- A floor in a drone's nose for battery and power board. Datum: its front end stop; y aft, x from the centreline.
- Supports: a ledge each side, inner edges at x ±33, with rails 2 high at ±38.2. It slides in from behind and is glued; room up to y 123. The end stop stands on the ledges only; between them there is 4.6 ahead of the floor, up to a bulkhead. The gimbal's three leads, up to 1.6 thick, rise in that gap within x ±5, their centres 2.3 ahead of the floor.
- Battery: 400 g, 56 long, 69 wide, 51 high, its centre at y 28, 34 or 40 to trim the balance. Two 16 mm straps at x ±24 go round battery and floor.
- Power board behind: centre y 94, four M3 standoffs, 58 across and 32 along.
- Thin leads pass down between the two, at y 71.
- Load: 27 g on landing, 106 N under the battery.
- 100 a year.

The battery is 69 mm wide and the ledges are 66 apart, so its ends stand over them and the 106 N goes nearly straight down. The floor mostly keeps things in place, and 3 mm plywood is light and stiff for that. It is flat, so a laser cuts it complete.

At 76 × 119 mm it slides between the rails with 0.2 mm a side.

Three battery places need strap slots at 6 mm steps, ahead of the battery and behind it. That makes five rows of 18.4 × 2.4 mm slots, not six: in the foremost place the straps go round the front edge. The straps then always sit tight against the battery. They hold it by their pull and by friction, so they must be drawn tight. In a hard stop it can still slip a little: in the foremost place no wood lies ahead of the straps, and it can go 4.6 − 1.2 = 3.4 mm before the bulkhead stops it. That is too far: it meets the gimbal's leads after 2.3 − 0.8 = 1.5 mm, and would nip them, 1.6 mm thick, in the 1.2 mm that the straps leave. So a 3 mm strip of plywood must be glued to the bulkhead ahead of each strap, 25 to 40 mm above the floor's top; the battery can then go only 3.4 − 3 = 0.4 mm.

A 14 × 5 slot passes the leads, and 3.4 mm holes take the standoffs. Two rounded windows lie under battery and board.

The part in build123d (millimetres):

```python
"""Battery tray. The straps go through a row of slots ahead of the battery and behind it; in its foremost place they go round the tray's edge.
A station is the distance aft of the drone's nose tip; the front end stop is at station 103. Here y is minus the station, so it points forward, and z = 0 is the underside."""

from types import SimpleNamespace
from build123d import *

M3_HOLE = 3.4
PLY = 3
TRAY = SimpleNamespace(start=103, end=222, width=76, ledge=33)
BATTERY = SimpleNamespace(station=131, length=56, width=69, height=51, cell=18.5, trim=6)  # it is strapped one or two trim steps aft for a heavier camera
STRAP = SimpleNamespace(x=24, width=16, t=1.2, slot=2.4)
POWER_BOARD = SimpleNamespace(station=197, width=66, length=40, t=1.6, corner=3, holes=(58, 32), xt60=[(-4, 13), (-4, -13)], six_way=(17, -15), four_way=[(-25, 5.5), (-25, -5.5)])
SUB = Mode.SUBTRACT


def board_holes(station, across, along):
    return [(x * across / 2, -station + y * along / 2) for x in (-1, 1) for y in (-1, 1)]


POWER_HOLES = board_holes(POWER_BOARD.station, *POWER_BOARD.holes)
LEAD_WAY = BATTERY.station + 2 * BATTERY.trim + BATTERY.length / 2 + 3

reach = BATTERY.length / 2 + STRAP.slot / 2
rows = [BATTERY.station + side * reach + k * BATTERY.trim for side in (-1, 1) for k in range(3)][1:]
with BuildPart() as part:
    with BuildSketch():
        with Locations((0, -(TRAY.start + TRAY.end) / 2)):
            RectangleRounded(TRAY.width, TRAY.end - TRAY.start, 2)
        with Locations(*[(side * STRAP.x, -station) for station in rows for side in (1, -1)]):
            SlotOverall(STRAP.width + STRAP.slot, STRAP.slot, mode=SUB)
        with Locations((0, -LEAD_WAY)):  # for the gimbal's supply
            SlotOverall(14, 5, mode=SUB)
        with Locations((0, -BATTERY.station - BATTERY.trim)):
            RectangleRounded(20, 50, 5, mode=SUB)
        with Locations((0, -POWER_BOARD.station)):
            RectangleRounded(44, 32, 5, mode=SUB)
        with Locations(*POWER_HOLES):
            Circle(M3_HOLE / 2, mode=SUB)
    extrude(amount=PLY)

result = part.part
```
